A pavement robot of 31.5 kg laden, driving at up to 7 km/h, needs a guard low on its front and one on its rear against kerbs and other low objects.

- Sits on a flat upright chassis face. Two M5 threads lie behind that face, 114 mm either side of the middle, on one level line. At the rear, two screw heads stand 2.8 mm proud of the face, 70 mm either side of the middle and 2 mm below that line.
- A rubber corner pad plugs in over each screw. Its stem is 13.1 mm across, with a barb of 13.6 mm near its end, on the screw's axis, and ends 26 mm from the chassis face. The pad will be shaped to your outside.
- Stay within 44 mm of the chassis face, behind the tyres' reach.
- The cabin floor is 48 mm above the screw line. The tyres start 183 mm either side of the middle.
- A full-speed hit brings about 60 J.
- Outdoors in all weather. 500 a year.

The front and rear mountings are alike, so one symmetrical moulding serves both, and 500 a year from a single tool justify injection moulding. PC-ABS is chosen for toughness. Sunlight would make it brittle, so it is painted.

The piece is an open-backed shell, 287 wide, 80 high and 36.5 deep, with a 2.5 mm wall and rounded ends that glance off an obstacle. Two wells lead the screws to 3 mm floors that bear on the chassis. Each well opens to 13 mm at its mouth, so the pad's 13.1 mm stem is squeezed, its 13.6 mm barb holds it, and it hides the screw. Below that it narrows with 1° of draft.

Two upright ribs, about 1.6 mm thick at the root and 40 mm either side of the middle, stiffen the nose. They stop 14 mm short of the chassis face. Where the wells meet the shell, the corners are blended with 1.2 mm. The ribs' roots have a radius of 0.6 mm, about a quarter of the wall, because a hit on the nose could start a crack at a sharp root. Whether the shell survives 60 J needs an impact test.

The model, in CadQuery:

```python
"""Bumper."""

import math
import cadquery as cq

BUMPER_HALF = 99
BUMPER_R = 45
BUMPER_BACK = 9
BUMPER_SCREW_X = 114
BUMPER_WELL = 13
BUMPER_BEAD_TURN = 52
SHELL = 2.5
BLEND = 1.2  # where two walls of a moulding meet in an inside corner
RIB_ROOT = 0.6  # where a rib meets the shell
CLEAR = {3: 3.4, 4: 4.5, 5: 5.5, 6: 6.6}  # ISO 273 clearance holes


def rounded_corner(before, corner, after, radius, inset=0):
    """Start, middle and end of the arc that rounds a corner of a counterclockwise outline."""
    start = math.atan2(corner[1] - before[1], corner[0] - before[0]) - math.pi / 2
    end = math.atan2(after[1] - corner[1], after[0] - corner[0]) - math.pi / 2
    half = (end - start) % (2 * math.pi) / 2
    reach = radius / math.cos(half)
    x = corner[0] - reach * math.cos(start + half)
    y = corner[1] - reach * math.sin(start + half)
    r = radius - inset
    return [(x + r * math.cos(a), y + r * math.sin(a)) for a in (start, start + half, start + 2 * half)]


def above(z):
    """A block that holds all of the bumper from z up."""
    return cq.Workplane("XY", origin=(0, 0, z)).box(400, 200, 60, centered=(True, True, False))


def peg(places, d, z0, z1, draft=0):
    """A cylinder of diameter d from z0 down to z1 at each place; with draft it narrows from z0 on."""
    end = d / 2 - (z0 - z1) * math.tan(math.radians(draft))
    if draft:
        cone = cq.Solid.makeCone(end, d / 2, z0 - z1, pnt=cq.Vector(0, 0, z1))
        return cq.Workplane("XY").pushPoints(places).eachpoint(lambda loc: cone.moved(loc))
    return cq.Workplane("XY", origin=(0, 0, z1)).pushPoints(places).circle(d / 2).extrude(z0 - z1)


def bumper_body(inset=0):
    """z points away from the chassis, y up."""
    a, b, c, d, e = (-20, -42.5), (31, -38.5), (BUMPER_R + 1, 0), (31, 38.5), (-20, 42.5)
    low = rounded_corner(a, b, c, 14, inset)
    front = rounded_corner(b, c, d, 30, inset)
    high = rounded_corner(c, d, e, 14, inset)
    back = 42.5 - 20 * 4 / 51 - inset * math.hypot(51, 4) / 51  # half the height at x = 0
    nose = (
        cq.Workplane(cq.Plane((-BUMPER_HALF, 0, -BUMPER_BACK), (0, 0, 1), (-1, 0, 0)))
        .moveTo(0, -back)
        .lineTo(*low[0])
        .threePointArc(low[1], low[2])
        .lineTo(*front[0])
        .threePointArc(front[1], front[2])
        .lineTo(*high[0])
        .threePointArc(high[1], high[2])
        .lineTo(0, back)
        .close()
    )
    body = nose.extrude(-BUMPER_HALF)
    body = body.union(nose.toPending().revolve(90, (0, 0, 0), (0, -1, 0)))
    body = body.union(body.mirror("YZ"))
    return body.intersect(above(-1 if inset > 0 else 0))


def bead(x):
    """The outline of the bead, across the bumper at x."""
    nose = BUMPER_R - BUMPER_BACK
    a, b, c, d = (-5, nose - 2.5), (5, nose - 2.5), (3, nose + 0.5), (-3, nose + 0.5)
    right = rounded_corner(b, c, d, 1.5)
    left = rounded_corner(c, d, a, 1.5)
    return (
        cq.Workplane("YZ", origin=(x, 0, 0))
        .moveTo(*a)
        .lineTo(*b)
        .lineTo(*right[0])
        .threePointArc(right[1], right[2])
        .lineTo(*left[0])
        .threePointArc(left[1], left[2])
        .close()
    )


def bumper_skin():
    """The outside, with the bead along its nose, which runs on round the ends behind the caps."""
    skin = bumper_body().union(bead(0).extrude(BUMPER_HALF - 4, both=True))
    for a in (-1, 1):
        end = (
            bead(a * BUMPER_HALF)
            .revolve(90 - BUMPER_BEAD_TURN, (0, -BUMPER_BACK, 0), (a, -BUMPER_BACK, 0))
            .rotate(
                (a * BUMPER_HALF, 0, -BUMPER_BACK),
                (a * BUMPER_HALF, a, -BUMPER_BACK),
                BUMPER_BEAD_TURN,
            )
        )
        skin = skin.union(end)
    return skin.intersect(above(0))


BUMPER_WELLS = [(a * BUMPER_SCREW_X, 0) for a in (-1, 1)]

room = (
    bumper_body(SHELL)
    .cut(peg(BUMPER_WELLS, BUMPER_WELL + 5, 40, 0, 1))
    .edges()
    .filter(lambda e: abs(e.Center().x) > 105 and e.BoundingBox().zmin > 20)
    .fillet(BLEND)
)
ribs = (
    cq.Workplane(cq.Plane((0, 0, 40), (1, 0, 0), (0, 0, -1)))
    .pushPoints([(-40, 0), (40, 0)])
    .rect(1.7, 90)
    .extrude(40 - 14, taper=0.5)
)
room = (
    room.cut(ribs)
    .edges()
    .filter(lambda e: 39 < abs(e.Center().x) < 41 and e.Center().z > 14.1)
    .fillet(RIB_ROOT)  # their roots, not their free ends
)

result = (
    bumper_skin()
    .cut(room)
    .cut(peg(BUMPER_WELLS, BUMPER_WELL, 40, 26))  # the cap's seat
    .cut(peg(BUMPER_WELLS, BUMPER_WELL - 0.6, 26, 3, 1))
    .cut(peg(BUMPER_WELLS, CLEAR[5], 3, 0))
)
```
